- Last driving gear of a servo. It turns the output gear and also serves as the axle of a faster gear below it.
- Datum: top of the lower bush, z up.
- Lower bush: bore 2.2 mm, 1.9 mm long. Upper bush: bore 3 mm, from z = 9.9 to 11.8. Both bores are chamfered 0.2 mm at each end.
- Free-running gear: bore 2.25 mm, chamfered 0.2 mm at its upper end, from z = 0.05 to 3.2.
- Output gear: 32 teeth, module 0.5, 20°, profile shift -0.45, axis 10.5 mm away, from z = 3.3 to 7.3.
- Wheel to be fixed to it: hardened, bore 5.5 mm, from z = 7.75 to 9.75.
- At stall: 0.57 N m; about 120 N at the lower bush and 180 N at the upper.
- Greased, 356 rpm, 5,000 a year.

Two bushes 11.8 mm apart, centre to centre, carry this gear, so I cut the teeth directly on the shaft. 10.5 mm at module 0.5 leaves it 10 teeth. A shift of 0.45 thickens them at the root.

The upper journal is 2.99 mm across because it takes the larger load: 180 N over 3 x 1.3 mm is 46 MPa. The lower one can only be 2.19 mm, since the free gear's bore fits round it. It is the weakest section: 120 N x 4.2 mm over 1.03 mm³ gives about 490 MPa in bending at stall. That calls for hardened 16MnCr5 and a 0.25 mm root radius.

The top 2 mm of the teeth is ground down to 5.535 mm, and these lands press into the wheel's bore. Journals and thrust shoulders are ground after hardening.

CAD program (CadQuery, mm):

```python
"""Third pinion. Its origin is on the axis at the lower end of the teeth, 3.25 mm above the top of the lower bush; z is up."""

import math
import cadquery as cq

bottom_h = 3
case_h = 18.7
case_z = bottom_h
deck_z = case_z + case_h
stage_4 = (0.5, 10, 32, 0.45, 0.05)
pressure_angle, tip_relief, root_fillet = 20, 0.15, 0.32


def pinion_of(stage):
    """Module, teeth, shift, outside diameter and the gear's half of the backlash; the tips are shortened to keep their land."""
    module, teeth, _, shift, backlash = stage
    return module, teeth, shift, round(module * (teeth + 2 + 2 * shift - 2 * tip_relief), 2), backlash / 2


pin_bush, main_bush = (2.2, 4), (3, 4.5)
bush_l = 1.9
ledge_h = 0.5
journal_play, journal_chamfer, journal_root_r, journal_end_gap = 0.01, 0.2, 0.25, 0.2
journal_d, main_journal_d = pin_bush[0] - journal_play, main_bush[0] - journal_play
first_l = 3.15
third_face, third_l, third_bore = 2, 6.5, 5.5
stub_press, stub_chamfer = 0.035, 0.2
thrust_gap, gear_float = 0.05, 0.15
deck_bush_z = deck_z + ledge_h
first_z = deck_bush_z + bush_l + thrust_gap
third_z = first_z + first_l + thrust_gap
top_journal_l = gear_float + bush_l - journal_end_gap
third_journal_l = third_z - deck_bush_z + thrust_gap


def polar(r, angle):
    return r * math.cos(angle), r * math.sin(angle)


def half_tooth(gear, r):
    """Half the angle that an involute tooth takes up at radius r."""
    module, teeth, shift, _, thinning = gear
    alpha = math.radians(pressure_angle)
    beta = math.acos(min(1, module * teeth / 2 * math.cos(alpha) / r))
    thickness = module * (math.pi / 2 + 2 * shift * math.tan(alpha)) - thinning
    return thickness / (module * teeth) + math.tan(alpha) - alpha - math.tan(beta) + beta


def toothed(gear, fillet_size=root_fillet):
    """The outline of a spur gear, with a tooth on +X."""
    module, teeth, shift, outside, _ = gear
    root, tip = module * (teeth / 2 + shift - 1.25), outside / 2
    round_off = fillet_size * module
    start = root + round_off
    flank = [(r, half_tooth(gear, r)) for r in (start + (tip - start) * t for t in (0, 0.15, 0.4, 0.7, 1))]
    waist, land = flank[0][1], flank[-1][1]
    foot = waist + round_off / root
    mid_r, mid = root + 0.32 * round_off, waist + 0.32 * round_off / root
    pitch = 2 * math.pi / teeth

    outline = cq.Workplane("XY").moveTo(*polar(root, -foot))
    for a in (i * pitch for i in range(teeth)):
        outline = (
            outline.threePointArc(polar(mid_r, a - mid), polar(start, a - waist))
            .spline([polar(r, a - half) for r, half in flank[1:]], includeCurrent=True)
            .threePointArc(polar(tip, a), polar(tip, a + land))
            .spline([polar(r, a + half) for r, half in flank[-2::-1]], includeCurrent=True)
            .threePointArc(polar(mid_r, a + mid), polar(root, a + foot))
            .threePointArc(polar(root, a + pitch / 2), polar(root, a + pitch - foot))
        )
    return outline.close()


def pinion(stage, long, wheel_bore, stub_l):
    """A pinion's teeth. At the upper end they are ground down, and their lands are a press fit in the wheel's bore."""
    r, tip = (wheel_bore + stub_press) / 2, pinion_of(stage)[3]
    stub = (
        cq.Workplane("XZ")
        .polyline([
            (r - stub_chamfer, long),
            (tip, long),
            (tip, long - stub_l),
            (r, long - stub_l),
            (r, long - stub_chamfer),
        ])
        .close()
        .revolve(360, (0, 0), (0, 1))
    )
    return toothed(pinion_of(stage)).extrude(long).cut(stub)


def journal(d, long):
    """A ground journal that rises from a pinion's end, with a radius at its root and a lead-in at its tip."""
    r = d / 2
    bulge = journal_root_r * (1 - math.sqrt(0.5))
    return (
        cq.Workplane("XZ")
        .lineTo(r + journal_root_r, 0)
        .threePointArc((r + bulge, bulge), (r, journal_root_r))
        .lineTo(r, long - journal_chamfer)
        .lineTo(r - journal_chamfer, long)
        .lineTo(0, long)
        .close()
        .revolve(360, (0, 0), (0, 1))
    )


result = (
    pinion(stage_4, third_l, third_bore, third_face)
    .union(journal(journal_d, third_journal_l).rotate((0, 0, 0), (1, 0, 0), 180))
    .union(journal(main_journal_d, top_journal_l).translate((0, 0, third_l)))
)
```
